A lift frame rises 60 mm through the deck of a warehouse vehicle, and fingers must not find a slot beside it. The guard rides on the frame; heights count from the frame's top, and lengths from the axis of the slewing ring on it. The deck's opening is 310 mm wide and runs from 206 mm behind the axis to 155 mm ahead, with 55 mm corners. At full lift the deck's upper face is 47 mm below the frame's top. Four M4 threads lie 118 mm to each side, at 166 mm behind and 118 mm ahead. The ring's teeth are 292 mm across and end 16 mm high; above them it is 276 mm across and passes up through the guard. Its drive pinion reaches 18 mm high, and a plate turns above at 25 mm. 800 are needed yearly.

What matters is the gap at the deck, at every height. I make a box without a floor, 304 × 355 mm at the hem, which leaves 3 mm all round. The hem hangs 53 mm below the frame's top, so at full lift it is still 6 mm inside the deck.

Injection-moulded ABS suits a deep shell with wells at this volume. The walls are 3 mm thick with 1 degree of draft, which widens the gap to 4.3 mm at the top. The roof ends at 22 mm: its underside clears the pinion by 1 mm, and the turning plate passes 3 mm above. A 282 mm opening lets the ring through.

Four wells carry the screw heads down to the frame, below the plate. Their holes are 5 mm for M4, because shrinkage scatters over such a long part.

The model, in build123d:

```python
"""Guard skirt."""

import math
from build123d import *

WALL = 3
DRAFT = 1.5
ROUND, SHUT_OFF = WALL / 2, 4  # a moulding's inside corners, and the lean of walls where its mould shuts
WELL_D = 14
FRAME_X = 140
FRAME_Y = (-191, 140)
FRAME_R = 40
SKIRT_GAP, SKIRT_Z, SKIRT_SCREWS = 12, (-53, 22), [(x, y) for x in (-118, 118) for y in (-166, 118)]  # fully raised, its hem is still 6 below the deck
SKIRT_HOLE = 5  # for M4, with room for the scatter of the moulding's shrinkage
RING_D = 276
DOWN = (Align.CENTER, Align.CENTER, Align.MAX)
CUT = Mode.SUBTRACT


def tan(angle):
    return math.tan(math.radians(angle))


def level(points, z):
    return [Pos(x, y, z) for x, y in points]


def bore(d, deep):
    Cylinder(d / 2, deep, align=DOWN, mode=CUT)


def outline(points):
    with BuildSketch() as face:
        with BuildLine():
            Polyline(*points, close=True)
        make_face()
    return face.sketch


def frame_plan(grow):
    with BuildSketch() as face:
        with Locations((0, sum(FRAME_Y) / 2)):
            RectangleRounded(2 * (FRAME_X + grow), FRAME_Y[1] - FRAME_Y[0] + 2 * grow, FRAME_R + grow)
    return face.sketch


def drafted(sketch, z0, z1, draft=DRAFT):
    """The sketch at z0, narrowing toward z1."""
    with BuildPart() as prism:
        extrude(sketch, abs(z1 - z0), taper=draft)
    return Pos(0, 0, z0) * (prism.solid() if z1 > z0 else prism.solid().mirror(Plane.XY))


def screw_well(at, d, foot, top, depth):
    """A cup that carries a screw's head down to what it is screwed to; both of its inside corners are round."""
    floor, mouth = foot + WALL - depth, top - depth
    low = d / 2 + depth * (1 - tan(SHUT_OFF))
    high = low + (mouth - floor) * tan(SHUT_OFF)
    with BuildPart() as well:
        with BuildSketch(Plane.XZ) as half:
            add(outline([(0, floor), (low, floor), (high, mouth), (high + WALL, mouth), (high + WALL, mouth + WALL), (0, mouth + WALL)]))
            fillet(half.vertices().sort_by(Axis.X)[2 : 4 if depth else 3], ROUND)
        revolve(axis=Axis.Z)
    return Pos(*at) * well.part


def skirt_form(depth):
    with BuildPart() as form:
        add(drafted(frame_plan(SKIRT_GAP - depth), SKIRT_Z[0] - depth, SKIRT_Z[1] - depth, 1))
        fillet(form.edges().group_by(Axis.Z)[-1], 4 - depth)
        for at in SKIRT_SCREWS:
            add(screw_well(at, WELL_D, 0, SKIRT_Z[1], depth), mode=CUT)
    return form.part


with BuildPart() as skirt:
    add(skirt_form(0))
    add(skirt_form(WALL), mode=CUT)
    with Locations((0, 0, SKIRT_Z[1])):
        bore(RING_D + 6, WALL)
    with Locations(*level(SKIRT_SCREWS, WALL)):
        bore(SKIRT_HOLE, WALL)

result = skirt.part
```
